- Shields a lift screw and its rails at the front of a column, while a carriage moves up and down behind and around it.
- Datum: the lift screw's axis on the foot plate; x forward, z up.
- Fixing faces at x 31.5, with M3 threads at y ±20, z 4 and 599. The column's cap ends at z 603.
- The column is 134 wide; its front edges are at x 17.
- The carriage's wings leave sideways between x 18.5 and 24. Its cheeks pass outside at y ±70, with M4 screw heads that stand 2.2 mm inwards from them at x 31.5, and its middle fills up to x 24.
- In front, a shelf passes at x 48.
- A 20 N push at mid-height mustn't bring the cover onto the carriage.
- Seen by every user; dusty air. 300 needed yearly.

The cover is held only at its ends, so it must span 595 mm by itself. A flat strip 134 wide and 2.5 thick would give 7 mm under 20 N, nearly all of the 7.5 mm in front of the carriage. Edges turned back to 8.5 mm overall depth raise the stiffness about four times, and the same wall gives about 1.7 mm.

With that wall the returns would end at x 25.5, 1.5 mm from the wings. With the carriage at mid-height, 20 N would just make them touch, since they stay apart only up to about 17 N. The wall is therefore 3.5 mm, thickened outwards to x 35, with the overall depth kept at 8.5 mm. The returns end at x 26.5, 2.5 mm from the wings, and 20 N moves them about 1.1 mm. A flat strip 3.5 thick would stay clear too, at 2.7 mm, but it would leave 14.5 mm open at each side of the column, against 9.5 mm with the returns. At 134 mm wide, the cover matches the column and clears the cheeks by 3 mm each side, but the screw heads inside them by only about 1 mm.

This is one constant section, so it is extruded in 6063, sawn to 603 mm and drilled with four 3.4 mm holes. Extrusion also gives the 6 mm outer corner radius and four shallow lines along the face at no extra work. It is anodised all over.

The part in OpenSCAD (millimetres):

```openscad
// Face cover. Here x points to the rear, against the brief: the face lies at x -35.

$fn = 96;

SIDES = [-1, 1];
CLEAR_M3 = 3.4;
COLUMN_H = 595;
COLUMN_W = 134;
CAP_T = 8;
FACE_X = -35;
FACE_T = 3.5;
FACE_RETURN = 8.5;
FACE_R = 6;
FACE_LINES = [21.5, 57];
FACE_SCREWS = 20;
CLEAT_H = 8;
eps = 0.01;

FACE_HOLES = [for (z = [CLEAT_H / 2, COLUMN_H + CAP_T / 2], s = SIDES) [s * FACE_SCREWS, z]];

// The outline of a block from x towards +x, with its two corners at x rounded.
module channel(x, depth, width, r) {
    intersection() {
        translate([x, -width / 2])
            square([depth, width]);
        translate([x + r, r - width / 2])
            offset(r)
                square([depth, width - 2 * r]);
    }
}

module grooves() {
    for (y = FACE_LINES, s = SIDES)
        translate([FACE_X, s * y])
            square([1, 1.5], center = true);
}

module holes() {
    for (p = FACE_HOLES)
        translate([FACE_X - eps, p[0], p[1]])
            rotate([0, 90, 0])
                cylinder(d = CLEAR_M3, h = FACE_T + 2 * eps);
}

module cover() {
    difference() {
        linear_extrude(COLUMN_H + CAP_T)
            difference() {
                channel(FACE_X, FACE_RETURN, COLUMN_W, FACE_R);
                channel(FACE_X + FACE_T, FACE_RETURN - FACE_T + eps, COLUMN_W - 2 * FACE_T, FACE_R - FACE_T);
                grooves();
            }
        holes();
    }
}

cover();
```
